In a vacuum pump's oil tank, exhaust gas has to lose its larger drops before it reaches the fine filters. A knitted wire pad catches them. This part carries the pad and makes all the gas go through it, from below.

Datum: inner face of the tank's service cover, at the level of the sump's roof, on the cover's centre line.
- Pad: 92 long from the cover, 66 wide, 25 high, its top against the roof.
- Outlet in the roof: 68 × 46, its centre 46 from the cover.
- Cover: two M5 threads, 25 to either side and 37 below the roof. The oil filler opens into the sump from 44 below the roof.
- Cover, pad and this part go in together through an opening 82 wide, whose top is level with the roof.
- Gas: up to 27.7 L/s, with oil at about 80 °C.
- 3,000 a year.

A tray under the pad, closed at its sides, forces the gas to turn beneath it and rise through the mesh. The cover itself closes the fourth side, so three lips are enough.

It is cut and bent from 1.5 mm DC01. The steel stays bare, as oil mist always wets it.

- **Lips:** 24 high, so they end 1 below the roof and little gas can slip past the pad. Ears on the lips close the corners to a gap of 0.6, which the bends would otherwise leave open.
- **Size:** 92 × 66 inside, to hold the pad. Outside it is 69 wide and passes the 82 opening with 6.5 on each side.
- **Floor:** seven slots, 50 × 7, open 2,380 mm². At 27.7 L/s the gas passes at 0.0277 / 0.00238 = 11.6 m/s.
- **Flange:** bent down against the cover, with two Ø5.5 holes for the M5 screws. It ends 43.5 below the roof, just above the filler's opening.

CAD program (CadQuery, mm):

```python
"""Baffle."""

from math import cos, radians, sin
import cadquery as cq

CLEAR = {4: 4.5, 5: 5.5, 6: 6.6, 8: 9}
HATCH_Z = 108.5
HATCH_SIZE = (82, 145)
TRAY_Z, TRAY_L, TRAY_W, TRAY_T, TRAY_SLOTS, TRAY_STEP, TRAY_SCREW = 156, 92, 66, 1.5, 7, 11, (25, -12)
TRAY_FLANGE = 17
TRAY_RELIEF = 4
TRAY_SEAM = 0.4
TRAY_SLOT = (50, 7)
MESH_H = HATCH_Z + HATCH_SIZE[1] / 2 - TRAY_Z
TRAY_LIP = MESH_H - 1


def polar(r, angle):
    return r * cos(radians(angle)), r * sin(radians(angle))


def fold(plane, width, leg, ear=0):
    """A square fold of the baffle, from the plane's origin along its x and up its y; its ears shut the corners."""
    t = TRAY_T
    (xo, yo), (xi, yi) = polar(2 * t, -45), polar(t, -45)
    bend = (
        cq.Workplane(plane)
        .moveTo(0, -t)
        .threePointArc((xo, t + yo), (2 * t, t))
        .lineTo(2 * t, 2 * t)
        .lineTo(t, 2 * t)
        .lineTo(t, t)
        .threePointArc((xi, t + yi), (0, 0))
        .close()
        .extrude(width / 2, both=True)
    )
    wall = (
        cq.Workplane(plane)
        .polyline([(t, 2 * t), (2 * t, 2 * t), (2 * t, leg), (t, leg)])
        .close()
        .extrude(width / 2 + ear, both=True)
    )
    return bend.union(wall)


# A slotted tray that turns the gas under the mesh pad; the origin is on the cover, level with the tray's floor
t = TRAY_T
half, end = TRAY_W / 2 - t, t - TRAY_L
baffle = (
    cq.Workplane("XY")
    .box(-2 * t - end, 2 * half, t, centered=(False, True, False))
    .translate((end, 0, -t))
)
baffle = baffle.union(
    fold(cq.Plane((end, 0, 0), (-1, 0, 0), (0, 1, 0)), TRAY_W - 2 * TRAY_RELIEF, TRAY_LIP, TRAY_RELIEF - TRAY_SEAM)
)
for side in (1, -1):
    plane = cq.Plane((-TRAY_L / 2, side * half, 0), (0, side, 0), (side, 0, 0))
    baffle = baffle.union(fold(plane, TRAY_L - 2 * TRAY_RELIEF, TRAY_LIP, TRAY_RELIEF - TRAY_SEAM))
baffle = baffle.union(fold(cq.Plane((-2 * t, 0, -t), (1, 0, 0), (0, 1, 0)), 2 * half, TRAY_FLANGE))

slots = (
    cq.Workplane("XY", origin=(-TRAY_L / 2, 0, 0))
    .rarray(TRAY_STEP, 1, TRAY_SLOTS, 1)
    .slot2D(*TRAY_SLOT, angle=90)
    .extrude(-t)
)
screws = (
    cq.Workplane("YZ")
    .pushPoints([(side * TRAY_SCREW[0], TRAY_SCREW[1]) for side in (1, -1)])
    .circle(CLEAR[5] / 2)
    .extrude(-t)
)

result = baffle.cut(slots).cut(screws)
```
